Two of these, one on each side of a cam, carry a plate clamp's hook load from its eye pin down to the cam, so 8,000 are needed a year. Taking the 18 mm eye pin as datum, with the jaw closed, the cam's link pin (13 mm ends, 0.8 mm root fillets) is at (59.6, -131.5) and a spring's pin with 5 mm ends at (73, -115); a hand lever pushes the link down near (85, -75), and the link must also stop the jaw's opening against the 18 mm cam pin, which then stands at (39, -121) with the link swung 5° outward. Each link pulls up to 11.3 kN and has 8 mm of width between cam and body wall, and it must pass a plate whose face is at x = 15 and whose top edge comes within 41 mm below the eye pin.

A straight bar between the two main pins would run too close to the plate's corner, so the link is cranked round it. The crank costs bending. At the narrowest place the link is 26 mm wide and its middle lies 9 mm off the line of pull. With 6 mm thickness, 11.3 kN gives 72 MPa of tension and about 150 MPa of bending, together some 225 MPa. Hardened 42CrMo4 plate carries that with room for overload.

The outline is laser cut, so the other jobs cost no extra pieces: an ear for the spring's pin, a rounded horn for the lever, and a heel of 7 mm radius that meets the cam pin at the end of the stroke.

The pin holes are cut small and reamed, the main one to 18.2 mm. The 13.2 mm hole is countersunk to 14.6 mm on both faces. That clears the link pin's root fillet, and lets the same link fit on either side.

CAD program (OpenSCAD, mm):

```openscad
// Link, placed as in the closed clamp: y counts from the foot of the clamp's body, so the eye pin is at (0, 175).

$fn = 96;
eps = 0.01;

function polar(centre, radius, angle) =
    [centre[0] + radius * cos(angle), centre[1] + radius * sin(angle)];

function bearing(start, end) = atan2(end[1] - start[1], end[0] - start[0]);

CAM_AT = [39, 19];
EYE_PIN_AT = [0, 175];
TAIL_ARM = 32;  // the link pin in the cam's tail: the jaw grips with 1.8 x the load on thin plate, 1.44 x on 30 mm
TAIL_ANGLE = 50;
TAIL_AT = polar(CAM_AT, TAIL_ARM, TAIL_ANGLE);
EAR_AT = [73, 60];
PIN_HOLE = 18.2;
LINK_T = 6;
HORN = [84.5, 97.5, 5];  // the lever bears on the horn; the heel meets the cam pin at the end of the stroke
HEEL = [40.4, 62.8, 7];
LINK = [
    [each EYE_PIN_AT, 16],
    [-22, 117, -40],
    HEEL,
    [each TAIL_AT, 14],
    [each EAR_AT, 6.5],
    HORN,
    [68, 94, -8],
    [27.5, 139, 12]
];  // cranked round the slot
LINK_END_HOLE = 13.2;
LINK_SINK = 14.6;
ANCHOR_END = 5;
ANCHOR_PLAY = 0.1;

// Angle at which the straight run from wheel a to wheel b touches both.
function side(a, b) =
    bearing(a, b) + asin((a[2] - b[2]) / norm([b[0] - a[0], b[1] - a[1]])) - 90;

// Anticlockwise round a wheel, clockwise round a hollow.
function sweep(from, to, radius) =
    radius > 0 ? (to - from + 720) % 360 : -((from - to + 720) % 360);

// A closed outline that runs anticlockwise round circles [x, y, radius] like a belt; a negative radius is a hollow.
module belt(wheels) {
    n = len(wheels);
    sides = [for (i = [0 : n - 1]) side(wheels[i], wheels[(i + 1) % n])];
    polygon([
        for (i = [0 : n - 1])
            let (
                wheel = wheels[i],
                from = sides[(i + n - 1) % n],
                turn = sweep(from, sides[i], wheel[2]),
                steps = ceil($fn * abs(turn) / 360)
            )
            for (k = [0 : steps])
                polar(wheel, wheel[2], from + turn * k / steps)
    ]);
}

// A through hole, countersunk at 90 degrees from both faces.
module double_csk_hole(d, sink, t) {
    depth = (sink - d) / 2;
    rotate_extrude()
        polygon([
            [0, -t / 2 - eps],
            [sink / 2 + eps, -t / 2 - eps],
            [d / 2, -t / 2 + depth],
            [d / 2, t / 2 - depth],
            [sink / 2 + eps, t / 2 + eps],
            [0, t / 2 + eps]
        ]);
}

module link() {
    difference() {
        linear_extrude(LINK_T, center = true)
            belt(LINK);
        for (hole = [[EYE_PIN_AT, PIN_HOLE], [EAR_AT, ANCHOR_END + ANCHOR_PLAY]])
            translate(hole[0])
                cylinder(d = hole[1], h = LINK_T + 2 * eps, center = true);
        translate(TAIL_AT)
            double_csk_hole(LINK_END_HOLE, LINK_SINK, LINK_T);  // clears the link pin's fillet, either way round
    }
}

link();
```
